This is the tyre for a push mower's driving wheel. The wheel is a polypropylene moulding and the tyre has to stay on it without glue.

Measure from the rim's inboard shoulder. The seat has a radius of 100.6 mm and runs out to 41 mm. There a flange of 102.6 mm radius begins, 3 mm thick. Four keys stand on the seat, evenly spaced, 10 mm wide and 1.5 mm high, from 29 mm out to the flange. The inboard shoulder has a radius of 104.5 mm.

The rolling diameter is 254 mm, because gearing and cutting height depend on it. The tyre must pass a 200 N driving force to the rim and grip dry grass without marking it. It will see sun and shed storage. We need 60,000 a year.

The tyre has to stretch over a flange and then hold, so I mould it in TPE with a bore 2.5 mm smaller in radius than the seat. It sits between shoulder and flange, with a recess over the flange, and ends flush with it at 44 mm. Four keyways, narrowing from 10.5 mm inboard to 9.6 mm at the flange, help the bore's grip to pass on 200 × 127/101 = 250 N.

I mould the tread at 250 mm across, because the tyre grows as it is fitted. On the rim the bore stretches by 2.1 to 2.5 mm in radius and pushes the tread out by about 2 mm, to the 254 mm at which it must roll. Moulded at 254 mm, it would roll at 258 mm.

A solid section would be heavy and slow to cool. I core it from the outer side with 32 pockets, 40 mm deep, which leaves ribs of about 3.4 mm at the open side and a 4 mm wall inboard.

The tread has 64 slanted, S-shaped grooves, 1.5 mm deep. Their flanks slope by 30 degrees and they run out at both edges, so they release from a segmented mould and shed grass. About 4 mm of tread remains between groove and pocket.

CAD program (CadQuery, mm):

```python
"""Tyre."""

from math import radians, tan
import cadquery as cq

WHEEL_R = 127
TREAD_R = WHEEL_R - 2  # as moulded: the stretch over the rim pushes the tread out to WHEEL_R
TYRE_W = 44
GROOVES = 64
GROOVE_FLANK = 30
GROOVE_DEPTH = 1.5
POCKETS = 32
RIM_R = 100.6
STRETCH, FLANGE_H, FLANGE_W, KEYS, KEY_W = 2.5, 2, 3, 4, 10  # what holds the tyre on its rim
DRAFT = tan(radians(0.6))
PLAY = 0.3


def ribbon(x, t, r=7):
    """The outline, at x, of a sheet of thickness t along a rounded zigzag centre line."""
    start, corner, end = cq.Vector(-12, -2), cq.Vector(-14, 8), cq.Vector(0, TYRE_W)
    n1 = cq.Vector(-10, -2).normalized()  # square to the end legs
    n2 = cq.Vector(-1, 1).normalized()  # square to the middle leg
    mid = (n1 + n2).normalized()
    c1 = corner - (n1 + n2) * (r / (1 + n1.dot(n2)))
    c2 = end - c1
    s = t / 2
    side = [
        start + n1 * s,
        c1 + n1 * (r + s), c1 + mid * (r + s), c1 + n2 * (r + s),
        c2 - n2 * (r - s), c2 - mid * (r - s), c2 - n1 * (r - s),
        end - start + n1 * s,
    ]
    # the zigzag is the same after half a turn about its middle
    other = [end - p for p in side]
    path = cq.Workplane("YZ", origin=(x, 0, 0)).moveTo(other[-1].x, other[-1].y)
    for a, b, c, d, e, f, g, h in (side, other):
        path = (
            path.lineTo(a.x, a.y)
            .lineTo(b.x, b.y)
            .threePointArc((c.x, c.y), (d.x, d.y))
            .lineTo(e.x, e.y)
            .threePointArc((f.x, f.y), (g.x, g.y))
            .lineTo(h.x, h.y)
        )
    return path.wire().val()


def around(shape, count, start=0):
    """Copies of a shape, evenly spaced about z."""
    return (
        cq.Workplane("XY")
        .polarArray(0, start, 360, count)
        .eachpoint(lambda loc: shape.moved(loc))
    )


def make_tyre():  # its bore is drawn as moulded, and stretches over the rim
    bore, seat, recess = RIM_R - STRETCH, TYRE_W - FLANGE_W, RIM_R + FLANGE_H + PLAY
    flare = 2 * 3 * tan(radians(GROOVE_FLANK))
    groove = cq.Workplane(
        obj=cq.Solid.makeLoft(
            [ribbon(TREAD_R - 2.5, 0.5), ribbon(TREAD_R + 0.5, 0.5 + flare)], True
        )
    ).cut(cq.Workplane("XY").circle(TREAD_R - GROOVE_DEPTH).extrude(1.5 * TYRE_W, both=True))

    tyre = (
        cq.Workplane("XZ")
        .moveTo(bore + seat * DRAFT, 0)
        .lineTo(TREAD_R - 4, 0)
        .tangentArcPoint((4, 4))
        .lineTo(TREAD_R, TYRE_W - 4)
        .tangentArcPoint((-4, 4))
        .lineTo(recess + 0.1, TYRE_W)
        .lineTo(recess, seat)
        .lineTo(bore, seat)
        .close()
        .revolve(360, (0, 0, 0), (0, 1, 0))
    )
    keyways = (
        cq.Workplane("XY")
        .polarArray(RIM_R - 1, 0, 360, KEYS)
        .rect(2 * (FLANGE_H + 1), KEY_W + 0.5)
        .extrude(seat + 0.5, taper=0.6)
    )
    # cored from the outer side
    section = (
        cq.Sketch()
        .polygon([(105, -8.6), (119, -10), (119, 10), (105, 8.6), (105, -8.6)])
        .vertices()
        .fillet(2)
    )
    pocket = (
        cq.Workplane("XY", origin=(0, 0, TYRE_W))
        .placeSketch(section)
        .extrude(4 - TYRE_W, taper=0.6)
    )
    return (
        tyre.cut(keyways)
        .cut(around(pocket.val(), POCKETS))
        .cut(around(groove.val(), GROOVES, 180 / GROOVES))
    )


result = make_tyre()
```
